Cables climb a robot's arm in a flexible sleeve and enter the elbow through an opening in its side. This part covers the opening and takes the sleeve's end. Datum: a centre point on the elbow's flat face; x forward, y up, z outward, in mm.

- Face: 144 × 148. Opening: 100 × 120, its middle at x = −2.
- M5 threads at (59, 61), (−59, 61), (59, −61), (−64, 10) and (10, −66).
- The sleeve's rubber cuff needs a round hole of 46, at least 9 deep. Its mouth lies 108 from the centre at 222° from x, with its axis parallel to the face and 28 above it.
- Seven lines, up to 9 thick, turn from the sleeve into the opening.
- Loads: the sleeve's tug and passing knocks. IP54.
- It is removed to reach plugs behind it. 300 a year.

A hollow shape with a side spout and smooth inner corners suits a casting. I choose A356, sand-cast round one core. The walls are 4 mm, and the body tapers by 6° so that it leaves the sand easily.

The 46 mm hole reaches 28 + 23 = 51 mm above the face, so the room inside is 52 mm high. The spout is 54 mm outside, which leaves at least 4 mm round the hole. It lies over the lower rear corner of the flange, and the two screws beside it do the work of one there. A spout that is round all the way can't leave the sand: below its axis, its sides overhang the flange by up to 11 mm. So these sides run straight down from the axis to the level of the flange's underside, 54 mm apart at the axis and with 1.2° of draft. This leaves corners over 13 mm thick beside the hole, and the foundry feeds the casting there.

The flange is 140 × 144 mm and 6.5 mm thick. Its underside is faced for the gasket. Each screw gets a spot face 1.5 mm deep, so its head bears on cut metal with 5 mm beneath it. Large radii keep the cables from chafing on the walls of the room. They also turn down past the edge where the 46 mm hole enters the room, and past the room's rim in the underside, and would chafe on both if these were sharp. So the core rounds the first by 3 mm, and the rim gets a 1 mm chamfer after facing.

The part in CadQuery (millimetres):

```python
"""Cable dome."""

import math
import cadquery as cq

DRAFT = 1.2
CLEAR = {3: 3.4, 4: 4.5, 5: 5.5, 6: 6.6, 8: 9, 10: 11, 16: 18}
COUNTERBORE = {3: 6.5, 4: 8, 5: 10, 6: 11, 8: 15}


def taper(length):
    return abs(length) * math.tan(math.radians(DRAFT))


def upright(size, r, z0, z1, draft, edge):
    """A block with rounded corners from z0 up to z1, with draft and a rounded edge at its top."""
    window = cq.Sketch().rect(*size).vertices().fillet(r).reset()
    return (
        cq.Workplane("XY", origin=(0, 0, z0))
        .placeSketch(window)
        .extrude(z1 - z0, taper=draft)
        .faces(">Z")
        .edges()
        .fillet(edge)
    )


GLAND_D = 46
DOME_H, DOME_WALL, DOME_FLANGE, SPOUT_ANGLE, SPOUT_L, SPOUT_D, SPOUT_Z = 54, 4, 6.5, 222, 108, 54, 28
DOME_SIZE, DOME_BODY, DOME_SCREWS = (140, 144), (116, 120), [(59, 61), (-59, 61), (59, -61), (-64, 10), (10, -66)]
SPOUT = cq.Plane(
    origin=(0, 0, SPOUT_Z),
    xDir=(0, 0, -1),
    normal=(math.cos(math.radians(SPOUT_ANGLE)), math.sin(math.radians(SPOUT_ANGLE)), 0),
)
DOME_SPOT_FACE = 1.5  # the screws' heads bear on cut faces
HOLE_ROUND, RIM_CHAMFER = 3, 1  # on the two edges that the cables turn down past


def spout():
    """Round above the spout's axis; below it the sides run straight down with draft, to leave the sand. Here x points down."""
    r, low = SPOUT_D / 2, SPOUT_Z
    foot = r + taper(low)
    return (
        cq.Workplane(SPOUT)
        .workplane(offset=20)
        .moveTo(0, r)
        .threePointArc((-r, 0), (0, -r))
        .lineTo(low, -foot)
        .lineTo(low, foot)
        .close()
        .extrude(SPOUT_L - 20)
    )


def dome_casting():
    dome = (
        upright(DOME_SIZE, 14, 0, DOME_FLANGE, draft=DRAFT, edge=1.5)
        .union(upright(DOME_BODY, 40, 1, DOME_H + 2, draft=6, edge=20))
        .edges(cq.selectors.NearestToPointSelector((DOME_BODY[0] / 2, 0, DOME_FLANGE)))
        .fillet(2)
    )
    room = upright(
        [v - 2 * DOME_WALL for v in DOME_BODY], 40 - DOME_WALL, 0, DOME_H + 2 - DOME_WALL, draft=6, edge=20 - DOME_WALL
    )
    hole = cq.Workplane(SPOUT).workplane(offset=10).circle(GLAND_D / 2).extrude(SPOUT_L + 1 - 10)
    dome = dome.union(spout()).cut(room).cut(hole)

    # where the hole enters the room
    entry = cq.Vertex.makeVertex(*SPOUT.toWorldCoords((0, GLAND_D / 2, 53)).toTuple())
    return dome.edges().sort(lambda e: e.distance(entry))[0].fillet(HOLE_ROUND)


dome = (
    dome_casting()
    # the room's rim, all round
    .edges(cq.selectors.NearestToPointSelector((DOME_BODY[0] / 2 - DOME_WALL, 0, 0)))
    .chamfer(RIM_CHAMFER)
)

result = (
    dome.copyWorkplane(cq.Workplane("XY", origin=(0, 0, DOME_FLANGE)))
    .pushPoints(DOME_SCREWS)
    .cboreHole(CLEAR[5], COUNTERBORE[5], DOME_SPOT_FACE, DOME_FLANGE)
)
```
